Design the ceiling for the middle sections of an air shower tunnel. It is also the box in which cables run overhead, and it ties two side cabinets together.

The cabinets' walls are 800 mm apart; similar boxes adjoin at both ends, 850 mm apart. Datum: middle of the ceiling's underside, x across, y along. The top is at 140 mm.

- Walls, 70 mm up: M6 threads at y ±300, threads for lifting eyes at ±150, a 40 mm cable hole at 0.
- Ends: 40 mm cable holes at x ±348, 70 mm up; an M8 bolt at x 0, 95 mm up.
- Lamp, 0.9 kg: cut-out 650 x 116 mm, long side across. A separate frame, 740 x 170 mm with two ribs 18 mm high, is bonded round it on the ceiling's upper face and keeps its edges straight.
- Lid: four M4 screws on 770 x 780 mm, driven from above. Its sponge tape covers a band from 754 x 764 to 784 x 794 mm and needs a flat seat; its edge lands on 794 x 804 mm.

The underside is wiped with 70% isopropanol. 200 a year.

One folded box serves as ceiling, cable duct and tie between the cabinets. I make it from 1.2 mm stainless 304, which stands the daily wiping without paint. At 200 a year it is laser cut and bent, without press dies.

The floor is 800 x 850 mm, with the lamp's cut-out in it. All four sides rise to 140 mm and carry the holes for bolts, lifting eyes and cables.

At the top they turn inward, by 25 mm along the sides and 45 mm at the ends, and leave a hatch of 750 x 760 mm. The lid's tape and edge lie wholly on these lips. Their butt seams are welded and dressed flush, so that the seat is flat all round.

The lid's M4 threads are collars formed in the lips, since nobody can hold a nut under a closed lid. The side folds are relieved for 50 mm at each end, where the brake's punch must pass the end lips; these gaps are welded shut.

CAD program (build123d, mm):

```python
"""Roof tray."""

import math
from build123d import *

WIDTH, HEIGHT = 1240, 2100
MODULE = 850
CEILING = 1960
DEPTH = 220  # of a side cabinet
SPAN = WIDTH - 2 * DEPTH  # between the cabinets; the panels leave a passage of 790
SHEET, PLATE, HEAVY = 1.2, 2, 3
CLEAR = {3: 3.4, 4: 4.5, 5: 5.5, 6: 6.6, 8: 9}  # ISO 273, medium
COLLAR = {SHEET: (4, 1.2), PLATE: (4, 1.6), HEAVY: (6, 2.4)}  # thread and height of each gauge's tapped collar; all match a nut but the thinnest, which holds only covers
MITRE_GAP = 0.4  # between lips, where they meet
TRAY_H, TRAY_LIPS = HEIGHT - CEILING, (25, 45)  # along its sides and its ends
TRAY_RELIEF = 50  # at each end of its sides' folds, so that the brake's punch passes between the ends' lips
HATCH = (SPAN - 2 * TRAY_LIPS[0], MODULE - 2 * TRAY_LIPS[1])
LID_SCREW_LAP = 10
ROOF_BOLT_Y, LIFTING_Y, ROOF_BOLT_Z, TRAY_BOLT_Z = (-300, 300), (-150, 150), 2030, 2055
GROMMET = 40
TRAY_WAYS = (-348, 348)
LAMP_CUT = (650, 116)
X, Y, Z = Vector(1, 0, 0), Vector(0, 1, 0), Vector(0, 0, 1)
STANDING = (Align.CENTER, Align.CENTER, Align.MIN)


def facing(point, way=Z, across=None):
    """A place at point, with its z along way and its x along across."""
    return Plane(Vector(point), x_dir=across or (Y if abs(way.X) > 0.5 else X), z_dir=way).location


def grid(pitch, count=(2, 2), at=(0, 0)):
    return [(at[0] + (i - (count[0] - 1) / 2) * pitch[0], at[1] + (j - (count[1] - 1) / 2) * pitch[1]) for i in range(count[0]) for j in range(count[1])]


def holes(spots, d, depth, way=Z):
    with Locations(*[facing(spot, way) for spot in spots]):
        Cylinder(d / 2, depth, align=STANDING, mode=Mode.SUBTRACT)


def bosses(spots, d, length, way=Z):
    with Locations(*[facing(spot, way) for spot in spots]):
        Cylinder(d / 2, length, align=STANDING)


def collars(spots, t, way=Z, size=None):
    """Tapped collars, drawn through the sheet from the face on which the spots lie."""
    thread, height = size or COLLAR[t]
    bosses(spots, thread + t, t + height, way)
    holes(spots, thread, t + height, way)


def block(xs, ys, zs, mode=Mode.ADD):
    """A box from three ranges; a single number is a width about the middle."""
    ranges = [sorted(r) if isinstance(r, tuple) else (-r / 2, r / 2) for r in (xs, ys, zs)]
    with Locations(tuple(low for low, high in ranges)):
        Box(*(high - low for low, high in ranges), align=Align.MIN, mode=mode)


def strip(points, t=SHEET):
    """The section of formed sheet. One face runs through the points, with the metal on its left; a corner (u, v) has an inside radius of t, and (u, v, r) of r."""
    spots = [Vector(p[:2]) for p in points]
    ways = [(b - a).normalized() for a, b in zip(spots, spots[1:])]
    with BuildSketch() as section:
        with BuildLine():
            for side in (0, t):
                at = spots[0] + Z.cross(ways[0]) * side
                for point, spot, before, after in zip(points[1:], spots[1:], ways, ways[1:]):
                    turn = math.atan2(before.cross(after).Z, before.dot(after))
                    inside = point[2] if len(point) > 2 else t
                    radius = inside + t if turn > 0 else -inside
                    centre = spot - before * (radius * math.tan(turn / 2)) + Z.cross(before) * radius
                    arc = [centre - Z.cross(way.normalized()) * (radius - side) for way in (before, before + after, after)]
                    if (arc[0] - at).length > 1e-6:
                        Line(at, arc[0])
                    ThreePointArc(*arc)
                    at = arc[2]
                Line(at, spots[-1] + Z.cross(ways[-1]) * side)
            for end in (0, -1):
                Line(spots[end], spots[end] + Z.cross(ways[end]) * t)
        make_face()
    return section.sketch


def channel(width, depth, length, t=SHEET, lip=0, radius=None):
    """A folded channel along y: its web lies on z = 0 and its legs point up."""
    edge = [(width / 2, 0), (width / 2, depth)] + ([(width / 2 - lip, depth)] if lip else [])
    path = [(side * u, v, radius or t) for side in (-1, 1) for u, v in edge[::side]]
    with BuildPart() as part:
        extrude(Plane.XZ * strip(path, t), length / 2, both=True)
    return part.part


def pan(width, length, depth, t=SHEET, lips=(0, 0), radius=None, laps=(0, 0)):
    """A sheet on z = 0, folded up on all four sides. Lips turn inward from its sides and its ends, and are mitred where they meet.

    laps: how far its sides and its ends run on past their folds, above a relief, to shut the corners.
    """
    corner = t + (radius or t)
    with BuildPart() as part:
        add(channel(width, depth, length - 2 * corner, t, lips[0], radius))
        add(channel(length, depth, width - 2 * corner, t, lips[1], radius), rotation=(0, 0, 90))
        for side in (-1, 1):
            xs, ys = ((side * (size / 2 - t), side * size / 2) for size in (width, length))
            if laps[0]:
                block(xs, length - 2 * (corner - laps[0]), (corner + t, depth))
            if laps[1]:
                block(width - 2 * (corner - laps[1]), ys, (corner + t, depth))
        if all(lips):
            with BuildSketch(Plane.XY.offset(depth - t)):
                for x, y in grid((width, length)):
                    with Locations((x, y)):
                        Rectangle(4 * max(lips), MITRE_GAP, rotation=math.copysign(45, x * y))
                Rectangle(width - 2 * corner, length - 2 * corner, mode=Mode.INTERSECT)
            extrude(amount=t, mode=Mode.SUBTRACT)
    return part.part


def hatch(lap):
    return [side + 2 * lap for side in HATCH]


LID_SCREWS = grid(hatch(LID_SCREW_LAP))
joined_ends = (-1, 1)

height = ROOF_BOLT_Z - CEILING
with BuildPart() as part:
    # The lips' butt seams, the corners under them and the reliefs are welded shut and dressed, but drawn as cut
    add(pan(SPAN, MODULE, TRAY_H - 2 * SHEET, laps=(0, 2 * SHEET)))
    add(channel(SPAN, TRAY_H, HATCH[1] - 2 * MITRE_GAP, lip=TRAY_LIPS[0]))
    for turn in (0, 180):
        extrude(Plane.YZ.rotated((0, 0, turn)) * strip([(MODULE / 2, height), (MODULE / 2, TRAY_H), (HATCH[1] / 2, TRAY_H)]), SPAN / 2, both=True)
    with Locations(*grid((SPAN, MODULE))):
        Box(4 * SHEET, 2 * TRAY_RELIEF, 3 * SHEET, align=STANDING, mode=Mode.SUBTRACT)
    block(*LAMP_CUT, (0, SHEET), Mode.SUBTRACT)
    collars([(*spot, TRAY_H) for spot in LID_SCREWS], SHEET, -Z)
    for side in (-1, 1):
        holes([(side * SPAN / 2, y, height) for y in ROOF_BOLT_Y + LIFTING_Y], CLEAR[6], SHEET, X * -side)
        holes([(side * SPAN / 2, 0, height)], GROMMET, SHEET, X * -side)
    for end in joined_ends:
        holes([(x, end * MODULE / 2, height) for x in TRAY_WAYS], GROMMET, SHEET, Y * -end)
        holes([(0, end * MODULE / 2, TRAY_BOLT_Z - CEILING)], CLEAR[8], SHEET, Y * -end)

result = part.part
```
